- Covers the warm-air outlet in the back of a robot and hides four screws behind it.
- Datum: the computer's rear face at the outlet's middle; z outward.
- Panel round it: a well 88 mm wide, with a ledge at z 18. Above the ledge the seat widens from 92.5 to 92.8 mm, up to the panel's face at z 22.
- Screw heads on a 72 mm circle reach up to z 6.
- Fixing point: one M3 thread in the computer, on the axis.
- Air must pass, but not a finger. Leaning on it must not push it in.
- It comes off with one tool for service.
- 300 a year.

A single thread on the axis means a single screw, so the disc gets a post in its middle. The post is 9 mm thick and stands on the computer's face, while the disc's rim lies on the ledge at the same height. Tightening the M3 × 25 screw therefore clamps the post and doesn't dish the disc, and somebody's weight goes into both. The screw's head is sunk below the surface.

The disc is 92 mm across, which leaves at least 0.25 mm all round. It is 4.5 mm thick and ends 0.5 mm above the panel, with a 1 mm chamfer.

Air leaves through four rings of slots, 2 mm wide, too narrow for a finger. Four spokes, 4 mm wide, hold the rings together. The open area is about 1,200 mm², a fifth of the disc, and the blower has to cope with that.

At 300 a year it is laser-sintered in PA12: post, disc and sixteen slots need no tool.

CAD program (FreeCAD, mm):

```python
"""Grille."""

import FreeCAD as App
import Part
from FreeCAD import Vector


def disc(d, start, end):
    return Part.makeCylinder(d / 2, end - start, Vector(0, 0, start))


def oblong(u0, u1, v0, v1, start, end):
    return Part.makeBox(u1 - u0, v1 - v0, end - start, Vector(u0, v0, start))


def drill(body, hole, seat, place, grip, sink):
    """Clearance holes and counterbores."""
    return body.cut(disc(hole, place - grip - 0.5, place + sink)).cut(disc(seat, place, place + sink))


PANEL_DEPTH = 22
GRILLE_D = 92

plate = disc(GRILLE_D, 18, PANEL_DEPTH + 0.5)
plate = plate.makeChamfer(1, [e for e in plate.Edges if e.CenterOfMass.z > PANEL_DEPTH])
grille = plate.fuse(disc(9, 0, 18)).removeSplitter()

spokes = oblong(-50, 50, -2, 2, 17, 25).fuse(oblong(-2, 2, -50, 50, 17, 25))
for d in (28, 44, 60, 76):
    grille = grille.cut(disc(d + 4, 17, 25).cut(disc(d, 17, 25)).cut(spokes))

grille = drill(grille, hole=3.4, seat=6.2, place=20, grip=20, sink=4)

result = grille
Part.show(result)
```
